Rigid holder that joins one soft air-driven finger to a slotted plate above it. Datum: the holder's underside, on the finger's axis.

- Finger root: a rubber cuff, 21.6 × 44 mm with R5 corners, reaching 14.8 mm above the datum. Its top 4 mm is an inward lip that must be squeezed to 3.2 mm and kept from spreading.
- Plug inside the cuff: shoulder at 10.8 mm when fitted, two stops 3.2 mm high at y = ±15 mm with M3 threads in them, and a Ø10 neck that ends at 24 mm.
- Key on top: 17 × 24.3 mm, 6.7 mm thick, its base level with the neck's end. It must rise 5.2 mm into the plate's slot.
- Two M3 locking screws come down through the key at y = ±9.2 mm, to 18.9 mm above the datum.
- Neighbouring holders come as near as 28 mm in x and 62 mm in y, centre to centre.
- Load: 17 N along x, 58 mm below the datum.
- Washed daily; 2,000 needed a year.

The block works as a cap. Its pocket, 22 × 44.4 mm, clears the cuff by 0.2 mm a side and is 14 mm deep, so the plug's stops meet the roof exactly when the lip is 3.2 mm thick. Walls of 2 and 1.8 mm back up the rubber and keep the outside to 26 × 48 mm, within the neighbours' spacing.

The key sits in a 1.5 mm recess, 17.2 × 24.5 mm, whose floor is at 24 mm. That puts the top at 25.5 mm and leaves 10 mm of roof. The locking threads go 6.5 mm into it and end 3.5 mm above the pocket. The screws fill 5.1 mm of thread, 1.7 diameters. The plug's screw heads are sunk 5 mm, which puts them under the slotted plate.

It is milled from two sides in 6061-T6 and black anodised. A 0.5 mm lead-in at the pocket's mouth guides the cuff.

The model, in CadQuery:

```python
"""Finger block. A cap over the finger's cuff: its walls keep the lip from spreading, and the plug is drawn up against its roof."""

import cadquery as cq


def inset(outline, by):
    """A rounded rectangle (thick, wide, radius), smaller all round."""
    return outline[0] - 2 * by, outline[1] - 2 * by, outline[2] - by


EDGE = 0.3  # broken edges and small lead-ins
LEAD = 0.5  # lead-ins of the pocket and the neck's hole
M3 = 3
M3_CLEAR = 3.4
M3_CBORE = 6
SLOT_W = 24.5
SLOT_R = 3.5
BLOCK_T, BLOCK_W, BLOCK_H, BLOCK_CUT, BLOCK_R = 26, 48, 25.5, 2.5, 1.5
CUFF = (21.6, 44, 5)
POCKET, POCKET_H = inset(CUFF, -0.2), 14
NECK_HOLE = 10.2
PLUG_SCREW_Y = 15
PLUG_SCREW_SUNK = 5
KEY_SUNK = 1.5
KEY_SEAT = (17.2, SLOT_W, SLOT_R)  # in the block's top
KEY_Z = BLOCK_H - KEY_SUNK
LOCK_SCREW_Y = 9.2
LOCK_THREAD = 6.5


def rounded(outline, z, height):
    """A rounded rectangle (thick, wide, radius), raised from height z."""
    thick, wide, radius = outline
    return (
        cq.Workplane("XY", origin=(0, 0, z))
        .box(thick, wide, height, centered=(True, True, False))
        .edges("|Z")
        .fillet(radius)
    )


def pair(y):
    return [(0, -y), (0, y)]


block = (
    cq.Workplane("XY")
    .box(BLOCK_T, BLOCK_W, BLOCK_H, centered=(True, True, False))
    .edges("|Z")
    .chamfer(BLOCK_CUT)
    .edges("|Z")
    .fillet(BLOCK_R)
    .cut(rounded(KEY_SEAT, KEY_Z, KEY_SUNK))
    .faces("<Z or >Z")
    .edges()
    .chamfer(EDGE)
    .cut(rounded(POCKET, 0, POCKET_H))
)

pocket_rim = block.faces("<Z").val().innerWires()[0]
block = block.newObject(pocket_rim.Edges()).chamfer(LEAD)

# The neck's hole, sunk from inside the pocket
roof = cq.Plane(origin=(0, 0, POCKET_H), xDir=(1, 0, 0), normal=(0, 0, -1))
block = (
    block.copyWorkplane(cq.Workplane(roof))
    .pushPoints([(0, 0)])
    .cskHole(NECK_HOLE, NECK_HOLE + 2 * LEAD, 90)
)

# Plug screws
block = (
    block.copyWorkplane(cq.Workplane("XY", origin=(0, 0, BLOCK_H)))
    .pushPoints(pair(PLUG_SCREW_Y))
    .cboreHole(M3_CLEAR, M3_CBORE, PLUG_SCREW_SUNK)
)

# Lock screws
block = (
    block.copyWorkplane(cq.Workplane("XY", origin=(0, 0, KEY_Z)))
    .pushPoints(pair(LOCK_SCREW_Y))
    .hole(M3, LOCK_THREAD)
)

result = block
```
